- For fingers to set a gas valve on a laboratory vacuum chamber: five turns from shut to open, each lifting the valve's needle 0.5 mm.
- It sits on a brass spindle. Datum: the spindle's shoulder, 8 mm across.
- Above the shoulder stands a shank 5.9 across and 9 long. It has a flat 2.5 from the axis, from 2 mm up to the end.
- The valve's fixed top, 47 across, is 12 below the shoulder when shut, and the knob moves away from it as it opens.
- Students force it with up to 2 N m, and it must not slip on the shank.
- It must come off for service.
- Dry indoor air; stays on during bakes at 150 °C.
- 40 a year.

Fine setting asks for a large rim. At 45 mm across, 1 mm of movement at the rim shifts the needle by 0.5/(π x 45) = 0.0035 mm. The full 2 N m is then 2/0.0225 = 89 N at the rim.

The knob is turned from 6061-T6 bar and anodised black. Aluminium stands the bake and holds a set screw's thread directly, and 40 a year would not repay a mould. It is 14 mm thick, with 1.5 chamfers where fingers touch the edges.

The hole is 6 across and 10 deep, 1 mm deeper than the shank is long, so the knob seats on the shoulder and not on the shank's end. It is blind, which leaves 4 mm of closed top.

An M5 set screw comes in from the rim at 5.5 mm height, the middle of the flat, and keeps the knob from slipping round. The outer 10 mm of its hole are opened to 5.5, so a 10 mm screw lies well below the rim, in 9.5 mm of thread.

The model, in CadQuery:

```python
"""Knob."""

import cadquery as cq

CLEAR = {4: 4.5, 5: 5.5, 6: 6.6, 8: 9}  # clearance holes, ISO 273
KNOB_D = 45
KNOB_T = 14
KNOB_EDGE = 1.5
SHANK_D = 6
SHANK_L = 9
SET_SCREW_Z = 5.5
KNOB_HOLE = SHANK_L + 1
SET_SCREW_D = 5
SET_SCREW_SINK = 10

result = (
    cq.Workplane("XY")
    .circle(KNOB_D / 2)
    .extrude(KNOB_T)
    .edges("%CIRCLE")
    .chamfer(KNOB_EDGE)
    .faces("<Z")
    .workplane()
    .hole(SHANK_D, KNOB_HOLE)
    # M5
    .copyWorkplane(cq.Workplane("XZ", origin=(0, 0, SET_SCREW_Z)))
    .circle(SET_SCREW_D / 2)
    .cutBlind(KNOB_D)
    .copyWorkplane(cq.Workplane("XZ", origin=(0, SET_SCREW_SINK - KNOB_D / 2, SET_SCREW_Z)))
    .circle(CLEAR[SET_SCREW_D] / 2)
    .cutBlind(KNOB_D)
)
```
